Two axes of a dispensing robot find their zero when a flag on the moving carriage enters a slotted light sensor on the fixed plate. Please design that flag; one design serves both axes, so 400 a year.

Measure from the carriage's underside and from the middle plane of the sensor's slot, which runs along the travel.
- The slot is 5 mm wide. It opens 14 mm below the underside and bottoms out at 22 mm. The light beam is at 16 mm.
- The carriage has two M3 threads, 8 mm to one side of the slot plane and 8 mm apart along the travel.
- A belt clamp fills the space from 14 mm on that same side.

No load beyond its own inertia. Expect dust and some glue vapour.

This is a blade and a foot, so one laser-cut blank of 1 mm steel with a single bend does it, without tooling.

The blade hangs 20 mm below the carriage. That takes it 4 mm past the beam and leaves 2 mm to the slot's floor. Being 1 mm thick and centred in the 5 mm slot, it has 2 mm on each side for bend scatter and screw play.

The foot reaches 13 mm from the slot plane and stops 1 mm short of the belt clamp. Two 3.4 mm holes take the M3 screws. They keep the flag from twisting, which a single screw would not. The blank is 16 mm long along the travel, enough for both holes with 2.3 mm of edge.

Tumbling removes the laser burr, and zinc plating protects the cut edges.

The model, in build123d:

```python
"""Home flag.

Its origin lies on the carriage's underside, at the blade's outer face: 0.5 mm from the slot's middle plane, away from the belt clamp.
The sizes in the code count from the machine's own zero: 26 mm below that underside, and 20 mm from the slot's middle plane on the belt clamp's side.
"""

from functools import cache
from build123d import *

DOWN = (0, 0, -1)
RIGHT = (1, 0, 0)
CUT = Mode.SUBTRACT
CLEARANCE = {3: 3.4, 4: 4.5, 5: 5.5, 6: 6.6}
COUNTERBORE = {3: 6.5, 4: 8, 5: 9.5, 6: 11}
FLAT_HEAD = 2.24  # ISO 10642, times the thread
CARRIAGE_LIFT = 26
DOG_BACK = -6
SENSOR_X = -20
FLAG_T, FLAG_L, FLAG_TIP, FLAG_SCREWS = 1, 16, 6, [(-12, -4), (-12, 4)]


def origin(x=0, y=0, z=0):
    """Sizes that follow are the machine's; the piece's own origin lies at this point."""
    return Locations((-x, -y, -z))


def at_z(z, points):
    return [(x, y, z) for x, y in points]


def both(half, middle=0):
    return middle - half, middle + half


def block(xs, ys, zs, mode=Mode.ADD):
    with Locations(tuple(sum(span) / 2 for span in (xs, ys, zs))):
        Box(*(abs(b - a) for a, b in (xs, ys, zs)), mode=mode)


def facing(points, way, start=0):
    return Locations(*(Plane(Vector(p) + Vector(way) * start, z_dir=way).location for p in points))


def rod(points, way, d, length, mode=Mode.ADD, start=0):
    with facing(points, way, start):
        Cylinder(d / 2, length, align=(Align.CENTER, Align.CENTER, Align.MIN), mode=mode)


def drill(points, way, d, depth, start=0):
    rod(points, way, d, depth, CUT, start)


def clear(points, way, m, depth, counterbore=0, countersink=False):
    drill(points, way, CLEARANCE[m], depth)
    if counterbore:
        drill(points, way, COUNTERBORE[m], counterbore)
    if countersink:
        with facing(points, way):
            Cone(FLAT_HEAD * m / 2, m / 2, (FLAT_HEAD - 1) * m / 2, align=(Align.CENTER, Align.CENTER, Align.MIN), mode=CUT)


def raise_from(sketch, height, mode=Mode.ADD, way=None):
    add(extrude(sketch, height, dir=way, mode=Mode.PRIVATE), mode=mode)


def bend(start, end, back, up, t, leg=0, radius=None):
    """A right-angle bend whose outside corner runs from start to end: back points along the sheet it leaves, up along its leg."""
    knee = (radius or t) + t
    with BuildSketch(Plane(start, x_dir=back, z_dir=Vector(back).cross(Vector(up)))) as section:
        with Locations((knee, knee)):
            Circle(knee)
            Circle(knee - t, mode=CUT)
        Rectangle(knee, knee, align=Align.MIN, mode=Mode.INTERSECT)
        if leg:
            with Locations((0, knee)):
                Rectangle(t, leg - knee, align=Align.MIN)
    run = Vector(end) - Vector(start)
    raise_from(section.sketch, run.length, way=run.normalized())


@cache
def make_home_flag():
    blade = SENSOR_X - FLAG_T / 2
    with BuildPart() as part, origin(blade, 0, CARRIAGE_LIFT):
        block((blade + 2 * FLAG_T, DOG_BACK - 1), both(FLAG_L / 2), (CARRIAGE_LIFT - FLAG_T, CARRIAGE_LIFT))
        bend((blade, -FLAG_L / 2, CARRIAGE_LIFT), (blade, FLAG_L / 2, CARRIAGE_LIFT), RIGHT, DOWN, FLAG_T, CARRIAGE_LIFT - FLAG_TIP)
        clear(at_z(CARRIAGE_LIFT, FLAG_SCREWS), DOWN, 3, FLAG_T)
    return part.part


result = make_home_flag()
```
